On each side of a small four-wheeled rescue vehicle, one member runs along the bottom of the hull and ties the front and rear suspension towers together. With x across, y along and z up from the ground at the vehicle's middle, it must lie against the hull's wall at x = 245 for y within ±215, stay above z = 240, and end square on the side faces of the towers' spines at x = 25, y = ±385, z = 314.5; an upright strut, 20 mm round, meets it near x = 183, y = ±351, z = 300. A bump under one wheel puts about 1.4 kN across its end, outdoors in mud and salt, and 200 are needed a year.

The member has to follow the hull, climb 60 mm and turn in to the spine. One bent tube does that without joints, where sawn pieces would put welds at the most loaded corners. I choose 25 mm round S355, with its straight part centred at x = 257.5 and z = 255, so it touches the hull's wall and stays above the limit.

Each end has two bends, about 39° and 57°. All four have a 60 mm centreline radius, so one former makes them, and about 127 mm of straight tube is left between the two bends for clamping and for the strut.

The wall follows from the bump. Taking the strut as the support, 1.4 kN acts about 161 mm away: 225 N m. A 2 mm wall would see 293 MPa beside welds, too near the 355 MPa yield. A 4 mm wall sees 187 MPa in the same outside size.

CAD program (build123d, mm):

```python
"""Lower tube, as it lies on the +x side. Origin on the axis of its straight part, at mid-length: x = 257.5, y = 0, z = 255 on the vehicle."""

import math
from build123d import *

sin, cos, tan = (lambda a, f=f: f(math.radians(a)) for f in (math.sin, math.cos, math.tan))
atan = lambda rise, run: math.degrees(math.atan2(rise, run))
DECK_T = 3
TUBE = 25
TUBE_BEND = 60
LOWER_WALL = 4  # the lower side tubes hold the towers against a blow on one wheel
SIDE_X = 257.5
BAY_Y = 245
BAY_LOW = 255
DECK_X = 130
TOP_X = DECK_X - DECK_T - TUBE / 2
TOP_Y = 448
SPINE_W = 50
SPINE_LOW = 314.5
CROSS_Y = 385
FLARE = atan(SIDE_X - TOP_X, TOP_Y - BAY_Y)  # the bay narrows to the towers at this angle in plan
plan_x = lambda y: SIDE_X - (y - BAY_Y) * tan(FLARE)


def ring(outer, inner, plane=Plane.XY):
    with BuildSketch(plane) as sketch:
        Circle(outer / 2)
        Circle(inner / 2, mode=Mode.SUBTRACT)
    return sketch.sketch


def side_path(*half):
    return [(x, -y, z) for x, y, z in half[::-1]] + list(half)


LOWER_PATH = side_path((0, BAY_Y, 0), (plan_x(CROSS_Y) - SIDE_X, CROSS_Y, SPINE_LOW - BAY_LOW), (SPINE_W / 2 - SIDE_X, CROSS_Y, SPINE_LOW - BAY_LOW))
points = LOWER_PATH
wall = LOWER_WALL

with BuildPart() as tube:
    with BuildLine() as path:
        FilletPolyline(*points, radius=TUBE_BEND)
    sweep(ring(TUBE, TUBE - 2 * wall, Plane(points[0], z_dir=Vector(points[1]) - Vector(points[0]))), path.wire())

result = tube.part
```
